- Supports one corner of a 9 kg benchtop laboratory machine and keeps it from sliding or marking the bench.
- Mates with a flat sheet-steel floor 2 mm thick, which has an M4 thread on the foot's axis, in a clinch nut pressed in from above; the nut's hole, 5.4 mm wide, is open at the underside. The floor's underside must lie 18 mm above the bench, so that air can enter through its slots.
- The case's side wall is 24.5 mm from the axis; the foot must not stick out past it.
- Load: 22 N standing. When someone pushes a chuck home with 150 N, a rear foot carries up to 75 N.
- The screw must stay tight for years, and its head must never touch the bench.
- Splashes of acetone and isopropanol; 0–40 °C.
- Four to a machine, 2,000 a year.

Natural rubber grips the bench and bears splashes of acetone, which would swell nitrile rubber. The foot is compression moulded.

It is 18 mm high and tapers from 30 mm at the floor to 24 mm at the sole. The mould parts at the wide top face, so the foot draws out. The bore from below narrows upward from 15 to 14 mm for the same reason.

Rubber creeps, so a screw tightened on it alone would work loose. The web under the floor is 6 mm thick with an 8 mm hole for a steel sleeve only 5 mm long. The screw and its washer tighten on the sleeve and squeeze the rubber by 1 mm. The screw's head then sits some 9 mm above the bench.

The sleeve is 8 mm wide for the sake of its seat. The nut's hole in the floor is 5.4 mm wide, so a 6 mm sleeve would bear on a rim of only 0.3 mm, 5.4 mm² in all. Tightened with 1.2 N m, the screw pulls with about 1,500 N and would press that rim with 1,500 / 5.4 = 280 MPa; soft sheet steel yields there, and the screw could work loose. The 8 mm sleeve bears on 27 mm², with 1,500 / 27 = 55 MPa. The designer who lists the sleeve is asked for one of 8 mm outside, 4.3 mm bore and 5 mm length. The washer, 12 mm wide, still holds the rubber on a ring 2 mm wide.

The sole's edge is rounded by 2.5 mm, which leaves a flat ring of about 130 mm². At 75 N it is pressed with 75 / 130 = 0.6 MPa, little for rubber.

CAD program (FreeCAD, mm):

```python
"""Foot."""

import math

import FreeCAD as App
import Part
from FreeCAD import Vector

FOOT_H, FOOT_TOP_D, FOOT_SOLE_D, FOOT_EDGE_R = 18, 30, 24, 2.5
FOOT_BORE, FOOT_WEB = 14, 6
FOOT_SLEEVE_D = 8  # seats on the floor round the nut's 5.4 mm hole


def outline(corners):
    """A face in the XZ plane through corners (x, z), each rounded if it has a third number."""
    points = [Vector(corner[0], 0, corner[1]) for corner in corners]
    runs = []
    for i, corner in enumerate(corners):
        point = points[i]
        if len(corner) == 3:
            radius = corner[2]
            before = (points[i - 1] - point).normalize()
            after = (points[(i + 1) % len(points)] - point).normalize()
            half = before.getAngle(after) / 2
            setback = radius / math.tan(half)
            middle = point + (before + after).normalize() * (radius / math.sin(half) - radius)
            runs.append([point + before * setback, middle, point + after * setback])
        else:
            runs.append([point])

    edges = []
    for i, run in enumerate(runs):
        edges.append(Part.LineSegment(runs[i - 1][-1], run[0]).toShape())
        if len(run) == 3:
            edges.append(Part.Arc(*run).toShape())
    return Part.Face(Part.Wire(edges))


web = FOOT_H - FOOT_WEB
section = outline([(FOOT_BORE / 2 + 0.5, 0), (FOOT_SOLE_D / 2, 0, FOOT_EDGE_R), (FOOT_TOP_D / 2, FOOT_H),
                   (FOOT_SLEEVE_D / 2, FOOT_H), (FOOT_SLEEVE_D / 2, web), (FOOT_BORE / 2, web, 0.5)])
foot = section.revolve(Vector(0, 0, 0), Vector(0, 0, 1), 360)

result = foot
Part.show(result)
```
